Where the drive shaft leaves a vacuum pump, a ball bearing runs in an oil-filled hub, and something has to close that hub, 1,000 times a year. The hub's bore is 62 mm and its face 90 mm across, with four M6 threads on a 76 mm circle. Measured inward from that face, the bearing's outer ring ends at 10 mm; a wave washer, 51 x 61 mm, presses on it with 80 N and needs 2 mm of room. The part backs this washer and holds a 35 x 50 x 7 mm lip seal on the 35 mm shaft. It seals in the bore with a 58 x 2.5 mm O-ring. Outside, a pulley hub of 54 mm diameter turns 8 mm beyond the face. Oil reaches 80 °C.

The washer's room is the size that matters, so only the flange touches the hub's face, and the spigot reaches exactly 8 mm in. That leaves the 2 mm asked for. The flange is 6 mm thick and 88 mm across, 2 mm clear of the pulley's hub.

I turn it from mild steel bar. Spigot, O-ring groove and seal seat are cut in one holding, so the seal runs true with the bore. The spigot is 61.95 mm, a close sliding fit. Its groove is 58.2 mm in diameter, which leaves 1.9 mm for a 2.5 mm cord, a squeeze of about 24%.

The 50 mm seal seat is open towards the bearing and ends at a 2 mm lip with a 37 mm hole, so the seal can't be pushed out and the shaft has 1 mm all round. Four 6.6 mm holes are drilled in a jig. Paint is masked off the fits.

The part in OpenSCAD (millimetres):

```openscad
// Seal retainer. Its flange seats on the hub; its spigot backs the wave washer, on which z = 0 lies, and holds the outer seal.

$fn = 192;

SHAFT_D = 35;
HIGH_BEARING = [SHAFT_D, 43.6, 62, 14, 8];
WAVE_ROOM = 2;
OUTER_SEAL = [SHAFT_D, 50, 7];
HIGH_HUB_H = 68;
BEARING_AT = 44;
RETAINER_D = 88;
RETAINER_T = 6;
RETAINER_PCD = 76;
RETAINER_LIP = 2;
RETAINER_RING_AT = 3.5;
RETAINER_GROOVE = [58.2, 3.15];  // diameter, width
BEARING_END = BEARING_AT + HIGH_BEARING[3];
RETAINER_AT = BEARING_END + WAVE_ROOM;
RETAINER_L = HIGH_HUB_H - RETAINER_AT + RETAINER_T;
CLEAR_M6 = 6.6;
eps = 0.01;

r = RETAINER_D / 2;
spigot = HIGH_BEARING[2] / 2 - 0.025;
seal = OUTER_SEAL[1] / 2;
bore = SHAFT_D / 2 + 1;
flange = RETAINER_L - RETAINER_T;
lip = RETAINER_L - RETAINER_LIP;
groove = RETAINER_GROOVE[0] / 2;
near = RETAINER_RING_AT - RETAINER_GROOVE[1] / 2;
far = RETAINER_RING_AT + RETAINER_GROOVE[1] / 2;
rim_fillet = 1;

module drill(d, depth) {
    translate([0, 0, -eps])
        cylinder(d = d, h = depth + 2 * eps);
}

module profile() {
    polygon(concat(
        [[seal + 0.7, 0], [spigot - 0.5, 0], [spigot, 0.5],
         [spigot, near], [groove, near], [groove, far], [spigot, far],
         [spigot, flange], [r, flange]],
        [for (a = [0 : 7.5 : 90])
            [r - rim_fillet + rim_fillet * cos(a), RETAINER_L - rim_fillet + rim_fillet * sin(a)]],
        [[bore, RETAINER_L], [bore, lip], [seal, lip], [seal, 2]]
    ));
}

module retainer() {
    difference() {
        rotate_extrude()
            profile();
        for (k = [0 : 3])
            rotate([0, 0, 45 + 90 * k])
                translate([RETAINER_PCD / 2, 0, flange])
                    drill(CLEAR_M6, RETAINER_T);
    }
}

retainer();
```
